This part carries an encoder's glass disc on the rear end of a motor shaft. Datum: the shaft's end face, z rearward; mm.

- Shaft: Ø7.99 from z −12 to 0, with an M3 thread in its end. A shim, Ø7.9, 0.5 thick, lies on the end and sets the disc's height.
- Disc: bore 12.2, 1 thick, front face at z −2.2. It is centred under a microscope, then glued.
- Fixed parts around it: a Ø13 bore from z −11 to −4.5; a detector board outside R9.8, z −4.5 to −3.5; a lamp arm outside R10.5 from z 0; the main board's Ø11 bore, z 6.5 to 8.1.
- The disc must be turned into phase, held and locked from behind, with the main board fitted and running.
- Torque at full acceleration: 0.1 N m.
- The track's centre must stay within one count, 0.011, of the shaft's axis.
- 50,000 a year.

Run-out rules here, so bore and disc seat are turned in one chucking. Aluminium 6061-T6 machines quickly and adds little inertia.

The body is 12 mm across, leaving 0.5 mm in the fixed 13 mm bore and 0.1 mm round the hub for centring the disc. The disc rests on an 18 mm flange, 0.8 mm inside the detector board. The 8 mm bore on the 7.99 mm shaft can shift the disc by 0.005 mm at nominal sizes, which leaves 0.006 mm for centring the disc.

A 10 mm neck reaches z 7.8, inside the main board's bore. Its end has a cross slot, 2 mm wide and 1.5 mm deep, for a tube key. The key turns and holds the hub while the M3 screw is tightened through it, down a 6 mm bore.

The screw clamps a 2 mm web against shim and shaft. At 2000 N and about 3 mm radius, friction holds 2000 × 0.1 × 0.003 = 0.6 N m, six times the need.

The model, in build123d:

```python
"""Disc hub. Its slotted neck ends in the main board's bore: with the encoder running, a tube key turns it into phase and holds it,
and its screw is tightened through the tube. That holds 0.6 N m by friction, against 0.1 at full acceleration.
The model's z = 0 is the hub's front end, 6.5 in front of the shaft's end face; the stations (*_Z) count from the motor's mounting face, 105 in front of it."""

import math
from build123d import *

LEAD_IN = 0.3
CLEAR = {2: 2.3, 2.5: 2.9, 3: 3.4}
TAIL_D = 8
TAIL_Z = 105
HOUSING_Z = 98
HOUSING_T = 2.5
DETECTOR_Z, DETECTOR_T = HOUSING_Z + HOUSING_T, 1
ARRAY_H, OPTICAL_GAP = 0.9, 0.4  # lines of 0.044 pitch keep 90 % of their contrast in blue light, and would lose it at 2.1
DISC_T = 1
DISC_Z = DETECTOR_Z + DETECTOR_T + ARRAY_H + OPTICAL_GAP
HUB_D, HUB_FLANGE_D, HUB_FLANGE_T, HUB_Z, HUB_WEB = 12, 18, 1.5, 98.5, 2
HUB_NECK_D, HUB_SINK_D, HUB_END_Z, HUB_SLOT_W, HUB_SLOT_H = 10, 6, 112.8, 2, 1.5
SHIM_T = 0.5
DOWN = (Align.CENTER, Align.CENTER, Align.MAX)


def half_section(points, rounded=(), radius=0.8):
    """A section (r, z) to revolve about z; the corners numbered in `rounded` get the radius."""
    with BuildSketch(Plane.XZ) as section:
        Polygon(*points, align=None)
        if rounded:
            fillet([v for v in section.vertices() if any(math.dist((v.X, v.Y), points[k]) < 1e-6 for k in rounded)], radius)
    return section.sketch


HUB_L, HUB_DEPTH, HUB_SEAT = HUB_END_Z - HUB_Z, TAIL_Z + SHIM_T - HUB_Z, DISC_Z - HUB_Z
HUB_SINK, HUB_NECK = HUB_DEPTH + HUB_WEB, HUB_SEAT + DISC_T + 1.5
HUB_FRONT_CONTOUR = [(HUB_D / 2 - LEAD_IN, 0), (HUB_D / 2, LEAD_IN), (HUB_D / 2, HUB_SEAT - HUB_FLANGE_T), (HUB_FLANGE_D / 2, HUB_SEAT - HUB_FLANGE_T)]
HUB_REAR_CONTOUR = [(HUB_NECK_D / 2 - LEAD_IN, HUB_L), (HUB_NECK_D / 2, HUB_L - LEAD_IN), (HUB_NECK_D / 2, HUB_NECK), (HUB_D / 2 - LEAD_IN, HUB_NECK), (HUB_D / 2, HUB_NECK - LEAD_IN),
                    (HUB_D / 2, HUB_SEAT), (HUB_FLANGE_D / 2, HUB_SEAT)]
HUB_BORE = [(TAIL_D / 2 + LEAD_IN, 0), (TAIL_D / 2, LEAD_IN), (TAIL_D / 2, HUB_DEPTH), (CLEAR[3] / 2, HUB_DEPTH)]

with BuildPart() as hub:
    revolve(half_section([*HUB_FRONT_CONTOUR, *HUB_REAR_CONTOUR[::-1], (CLEAR[3] / 2, HUB_L), *HUB_BORE[::-1]]), Axis.Z)
    with Locations((0, 0, HUB_L)):
        Cylinder(HUB_SINK_D / 2, HUB_L - HUB_SINK, align=DOWN, mode=Mode.SUBTRACT)
        Box(HUB_D, HUB_SLOT_W, HUB_SLOT_H, align=DOWN, mode=Mode.SUBTRACT)

result = hub.part
```
